This piece holds the hydraulic motor that slews the crane. The motor hangs shaft upward, and its pinion drives a large gear on the slewing post.

All sizes are from the post's axis:
- Motor axis 216 toward the water.
- Motor face to SAE A: spigot 82.55, two M12 bolts 106.4 apart, on a line parallel to the track.
- Two upright ribs run square to the track, their inner faces 230 to either side.
- The front wall's inside is at 390.
- The pinion begins 24 above the motor's face.
- The gear is 368 across its tips. It is fitted from below after your piece is in place, so it must pass.

At peak the teeth push 13.3 kN along the track, either way, and 4.8 kN away from the post. The centre distance must be true. 12 a year.

Both tooth forces lie level, so a flat plate between the ribs takes them mostly in its own plane. I use 15 mm S235, welded at both ends. It leaves 9 under the pinion.

The gear must pass at a radius of 184, so the plate's inner edge is straight and lies at 190. That edge cuts into the motor's seat: the 82.6 bore stays closed over about 258°. The open side faces the post, while the teeth push the motor away from it, into the closed side.

Beyond the seat the plate widens to 110 from the motor's axis, which leaves 69 of metal where the bore weakens it. At the ribs 86 is enough.

The outline is laser cut. The seat is bored and the two M12 holes are tapped before welding, so the bolts go in from below without nuts. A welding jig sets the seat from the post's housing.

The part in build123d (millimetres):

```python
"""Motor shelf. It spans the two deck ribs, and takes the tooth force in its plane.

The origin is on the motor's axis, 216 from the post's, at the underside, where the motor's face bears; x points away from the post, y along the track, z up.
"""

from build123d import *

cheek = 15
deck_rib_y = 230
orbit_spigot = 82.55
orbit_holes = 106.4


def outline(points):
    """A polygon; a third number rounds that corner."""
    with BuildSketch() as sketch:
        Polygon(*(p[:2] for p in points), align=None)
        for x, y, r in (p for p in points if len(p) == 3):
            fillet(sketch.vertices().sort_by_distance((x, y, 0))[0], r)
    return sketch.sketch


def holes(d, places, depth=None):
    with Locations(*places):
        Hole(d / 2, depth)


orbit_seat, orbit_bolts = round(orbit_spigot + 0.05, 1), [(0, way * orbit_holes / 2) for way in (-1, 1)]
orbit_shelf = [(-26, -deck_rib_y), (60, -deck_rib_y), (110, -60, 40), (110, 60, 40), (60, deck_rib_y), (-26, deck_rib_y)]

with BuildPart() as part:
    extrude(outline(orbit_shelf), amount=cheek)
    holes(orbit_seat, [(0, 0)])
    holes(12, orbit_bolts)

result = part.part
```
